- Each jaw of a pair of billet tongs has two parallel levers of 42CrMo4, 80 mm thick, with 310 mm between them. This part closes the box at their front ends and ties them together.
- The lever ends are flat and 260 mm wide; over both levers the height is 470 mm.
- A thick jaw blade, also of 42CrMo4, runs past one upright edge. A side plate covers the other and ends flush with this part's outer face. Cover plates lie on the levers' outer faces. All of them need a flush edge to be joined to.
- Vertical load: half of a 10 t billet, 49 kN, which the levers should share.
- Grip: each jaw presses on the billet with up to 300 kN, 1650 mm from its pin, which tries to pull the blade off the levers' front ends. The blade's root lies 230 mm from the pin, the middle of this part 535 mm.
- Close to hot billets.
- Yearly need: 12.

Four neighbours need flush edges, so the outline follows the levers exactly: 260 mm wide and 470 mm high. That leaves the thickness to choose.

As a shear plate between the levers it has little to do: 49,000/(260 × 30) = 6 MPa. The grip asks more. It pulls the blade away here with 300 × (1650 − 230)/(535 − 230) = 1400 kN. The levers and covers are welded to the blade too and share this, but even if the plate took it all, it would see 1,400,000/(470 × 30) = 99 MPa. I take 30 mm. The plate is welded to 80 mm levers and a heavy blade, and a thin one would warp and leave small welds next to very stiff parts.

S355 yields at 345 MPa in this thickness, so it is strong enough. It welds well, but the 42CrMo4 of the levers and blade cracks beside the weld if it is welded cold. These joints must be preheated to about 300 °C, welded with low-hydrogen filler and cooled slowly. The part is cut from plate as a plain rectangle. I leave its edges square where the blade and covers run past them and form the corners for the welds. The side plate ends flush with the outer face, so a square edge there would leave neither a corner nor a groove for the weld. That 470 mm edge therefore has a bevel of 15 mm at 45° on its outer side, which leaves the other 15 mm of the thickness to stand against the side plate.

The part in CadQuery (millimetres):

```python
"""Holder front."""

import cadquery as cq

JAW_R = 130
HOLDER_T = 30
BLADE_H = 470
WELD_BEVEL = 15


# The outer face is z = 0; its edge at -x is bevelled for the side plate's weld
result = (
    cq.Workplane("XY")
    .rect(2 * JAW_R, BLADE_H)
    .extrude(HOLDER_T)
    .faces("<Z")
    .edges("<X")
    .chamfer(WELD_BEVEL)
)
```
